Along each side of a warehouse vehicle, the gap between chassis and floor must be narrowed so that loose items don't get under it. The chassis edge is 35 mm above the floor. From its front end it runs straight for 670 mm at 290 mm from the centreline, moves out by 80 mm over the next 60 mm, and runs straight for another 225 mm. Along the first stretch the chassis has a steel floor flush with the edge. Along the other two the edge is a 3 mm sheet, and beside the last a wheel's tread turns 16.5 mm inside its outer face. The wheelbase is 1,250 mm and ramps are 1 in 20, so contact with the floor must do no harm. Each vehicle has two sides, which makes 40 pieces a year.

EPDM is chosen because the piece will touch the floor. At the crest of a 1 in 20 ramp the middle of the wheelbase sinks by 1,250 / 4 x 0.05 = 15.6 mm, and the skirt hangs 15 mm above the floor. It brushes, and bends.

The outline is cut from 20 mm rubber sheet as a band 10 mm wide that already follows the step in the chassis, so nothing has to be bent on the vehicle. Turned over, the same piece fits the other side.

The band lies flush with the outside and keeps 6.5 mm from the tread. It is bonded to the chassis edge. Along the step and beside the wheel only 3 mm of its 10 mm width has metal above it, so that is where the bond is weakest.

The part in FreeCAD (millimetres):

```python
"""Rear skirt. Bonded under the waist and the wheel housing.
x runs from the vehicle's centreline, y from its front face to the rear (the skirt starts at 820), and z from the skirt's mid-height, 25 above the floor."""

import math
import FreeCAD as App
import Part
from FreeCAD import Vector

T_PLATE = 3.04
R_PLATE = 4
NOSE, TAIL = 820, 1775  # where the front housing and the base end
WAIST = 290
SILL = 35
WHEEL_BAY, HOUSING_Y = 77, (1490, 1550)  # room for a rear wheel; where its housing leaves the waist and runs straight
HOUSING_X = WAIST + WHEEL_BAY + T_PLATE
SKIRT_Z = (15, 55)
REAR_SKIRT_W = 10


def edges_at(shape, points):
    """The edges whose middles lie at the points."""
    return [e for e in shape.Edges if any(e.CenterOfMass.distanceToPoint(p) < 1e-3 for p in points)]


REAR_SKIRT_H = SILL - SKIRT_Z[0]

# both bends turn by the same angle, so the far side's corners shift equally along y
bend = math.atan2(HOUSING_X - WAIST, HOUSING_Y[1] - HOUSING_Y[0])
shift = REAR_SKIRT_W * math.tan(bend / 2)

near = [
    Vector(WAIST, NOSE, 0),
    Vector(WAIST, HOUSING_Y[0], 0),
    Vector(HOUSING_X, HOUSING_Y[1], 0),
    Vector(HOUSING_X, TAIL, 0),
]
far = [
    Vector(WAIST - REAR_SKIRT_W, NOSE, 0),
    Vector(WAIST - REAR_SKIRT_W, HOUSING_Y[0] + shift, 0),
    Vector(HOUSING_X - REAR_SKIRT_W, HOUSING_Y[1] + shift, 0),
    Vector(HOUSING_X - REAR_SKIRT_W, TAIL, 0),
]
points = near + far[::-1]

profile = Part.Face(Part.makePolygon(points + points[:1]))
profile.translate(Vector(0, 0, -REAR_SKIRT_H / 2))
skirt = profile.extrude(Vector(0, 0, REAR_SKIRT_H))

# inside and outside of the two bends
skirt = skirt.makeFillet(R_PLATE, edges_at(skirt, [near[1], far[2]]))
skirt = skirt.makeFillet(R_PLATE + REAR_SKIRT_W, edges_at(skirt, [far[1], near[2]]))

result = skirt
Part.show(result)
```
